- Front half of the housing of a truck's tiller head. Grips and arm are joined by steel inside, so it carries no hand force.
- Datum: joint plane with the rear half (z = 0), x from the middle, y from the shell's edge where the arm enters.
- Arm: 48 wide, enters at a slant of 32°; in this half it reaches z = 23.6 at y = 0 and falls to z = 7.4 at its end, y = 26.
- Grip tenons: 20 × 20, centred on the joint plane at y = 61, from x = ±100 outward.
- Rear half: Ø4.6 holes at (±140, 61) and (±27, 165) for 4.2 mm tapping screws that reach z = 25.
- Rocker keys: 80 × 44, turned 25°, M22 bushes at (±100, 80), rounded corners out to x = ±141.6; thumbs press 50 N.
- Throttle: Ø8 shaft across at y = 232; its wings turn beyond x = ±50, y = 190 to 274.
- Stop switch: Ø12 neck at x = 21, through the end wall at y = 256.
- Stop button (the program's belly button): a cap over the tip that presses this switch; fully pressed, its edge rests on the shell's face at y = 179, so the raised panel must end before that.
- 200 a year.

Many seats in a thin shell call for moulding, and PA6-GF30 holds screws and stands knocks. The shape is laid out so that the mould needs no slides: shaft, switch and tenons lie on the joint plane, so each gets half a seat that opens toward the pull, and the key holes run along it.

The shell is 30 mm deep, plus a 1 mm raised panel, with 3 mm walls, so the arm's 23.6 mm fit under the floor with 3.4 mm to spare. It is 324 mm wide, because the flat face must hold the keys' corners inside a 14 mm edge radius. Beyond the keys it narrows to 98 mm and passes between the throttle wings with 1 mm on each side.

The arm's notch ends at z = 24, short of the floor. Cut up to the floor at z = 27, it would run out into the edge radius and leave only a sharp 38° edge, 50 mm wide, over the arm. At z = 24 the wall keeps its 3 mm and ends in a blunter edge of 55°, and the arm still clears it by nearly 2 mm.

Four bosses, Ø8.2 at their tips with 3.3 mm pilot holes that end 27 mm from the joint plane, take the screws. The outer two end 10 mm short and bear on the grip tenons. Boss roots have a radius of 1.5 mm.

Walls and notches lean by only 0.6°, so the mould will leave some flash where it shuts off, to be trimmed by hand.

CAD program (FreeCAD, mm):

```python
"""Head front shell."""

import math
import FreeCAD as App
import Part
from FreeCAD import Vector


def tan(angle):
    return math.tan(math.radians(angle))


def both(*half):
    """Corners or spots of the right half, followed by their mirror images."""
    return [*half, *[(-c[0], *c[1:]) for c in reversed(half) if c[0]]]


PANEL_HOLE = 22.5
CHANNEL = (48, 40, 4)
HEAD_TIP, HEAD_HALF, HEAD_WALL = 256, 30, 3
CORNER_R = HEAD_WALL / 2
HEAD_PLAN = both((62, 0, 30), (162, 26, 17), (162, 96, 17), (49, 148, 20), (49, HEAD_TIP, 17))
HEAD_SPINE = both((34, 18, 8), (45, 124, 20), (33, 150, 20), (33, 178, 4))
BELLY_SWITCH_X = 21
GRIP_AT = (162, 61)
HEAD_SCREWS = both((140, GRIP_AT[1]), (27, 165))
THROTTLE_V = 232
ROCKER_AT = (100, 80)
DRAFT = 0.6  # of moulded pieces
FAR = 3000  # longer than any piece
RIGHT = Vector(1, 0, 0)
AFT = Vector(0, 1, 0)
UP = Vector(0, 0, 1)


def outline(corners, z):
    """A closed wire at a height, through corners (x, y, radius)."""
    bends = []
    for k, (x, y, r) in enumerate(corners):
        a, b, c = (Vector(*corners[(k + i) % len(corners)][:2]) for i in (-1, 0, 1))
        come, go = (b - a).normalize(), (c - b).normalize()
        half_turn = come.getAngle(go) / 2
        reach = r * math.tan(half_turn)
        inward = (go - come).normalize()
        middle = b + inward * (r / math.cos(half_turn) - r)
        bends.append([p + UP * z for p in (b - come * reach, middle, b + go * reach)])
    edges = []
    for k, bend in enumerate(bends):
        edges.append(Part.Arc(*bend).toShape())
        edges.append(Part.LineSegment(bend[2], bends[(k + 1) % len(bends)][0]).toShape())
    return Part.Wire(edges)


def beside(path, t):
    """The closed path that runs t to the left of the given one, with concentric bends."""
    moved = []
    for k, corner in enumerate(path):
        a, b, c = (Vector(*path[(k + i) % len(path)][:2]) for i in (-1, 0, 1))
        come, go = (b - a).normalize(), (c - b).normalize()
        spot = b + Vector(-come.y - go.y, come.x + go.x, 0) * (t / (1 + come.dot(go)))
        moved.append((spot.x, spot.y, corner[2] - t * math.copysign(1, come.cross(go).z)))
    return moved


def boss(d, root, spot):
    """A drafted stud along z that has the diameter at its tip, at z = 0."""
    return Part.makeCone(d / 2, d / 2 + root * tan(DRAFT), root, Vector(*spot))


def notch(width, depth, start, across, along):
    """A drafted notch in a shell's rim; it has the width at its floor."""
    mouth = width + 2 * depth * tan(DRAFT)
    corners = [start + across * u + UP * z for u, z in both((mouth / 2, 0), (width / 2, depth))]
    return Part.Face(Part.makePolygon(corners + corners[:1])).extrude(along)


def head_form(inset):
    """The body inside the front half of the tiller head."""
    height = HEAD_HALF - inset
    form = Part.makeLoft([outline(beside(HEAD_PLAN, inset + z * tan(DRAFT)), z) for z in (0, height)], True, True)
    rim = [e for e in form.Edges if abs(e.CenterOfMass.z - height) < 0.01]
    form = form.makeFillet(14 - inset, rim)
    if not inset:
        spine = Part.makeLoft([outline(beside(HEAD_SPINE, 2 * z), HEAD_HALF + z) for z in (0, 1)], True, False)
        form = form.fuse(spine).removeSplitter()
    return form


def head_shell():
    """The front half of the tiller head, with its bosses and the half seats of arm, grips, throttle shaft and belly switch."""
    floor = HEAD_HALF - HEAD_WALL
    room = head_form(HEAD_WALL)
    for spot in HEAD_SCREWS:
        room = room.cut(boss(8.2, floor, spot))
    # the full circles where the bosses meet the floor
    roots = [e for e in room.Edges if len(e.Vertexes) == 1 and abs(e.CenterOfMass.z - floor) < 0.01]
    room = room.makeFillet(CORNER_R, roots)

    shell = head_form(0).cut(room)
    for tool in (
        notch(20.4, 10, Vector(-FAR, GRIP_AT[1], 0), AFT, RIGHT * (2 * FAR)),
        notch(CHANNEL[0] + 2, 24, Vector(0, -30, 0), RIGHT, AFT * 60),  # ends where the edge radius still has its full wall
        Part.makeCylinder(8.4 / 2, 2 * FAR, Vector(-FAR, THROTTLE_V, 0), RIGHT),
        Part.makeCylinder(12.2 / 2, HEAD_WALL + 2, Vector(BELLY_SWITCH_X, HEAD_TIP - HEAD_WALL - 1, 0), AFT),
    ):
        shell = shell.cut(tool)
    return shell


front = head_shell()
for x, y in HEAD_SCREWS:
    front = front.cut(Part.makeCylinder(3.3 / 2, 27, Vector(x, y, 0)))
for x, y in both(ROCKER_AT):
    front = front.cut(Part.makeCylinder(PANEL_HOLE / 2, 2 * FAR, Vector(x, y, -FAR)))

result = front.removeSplitter()
Part.show(result)
```
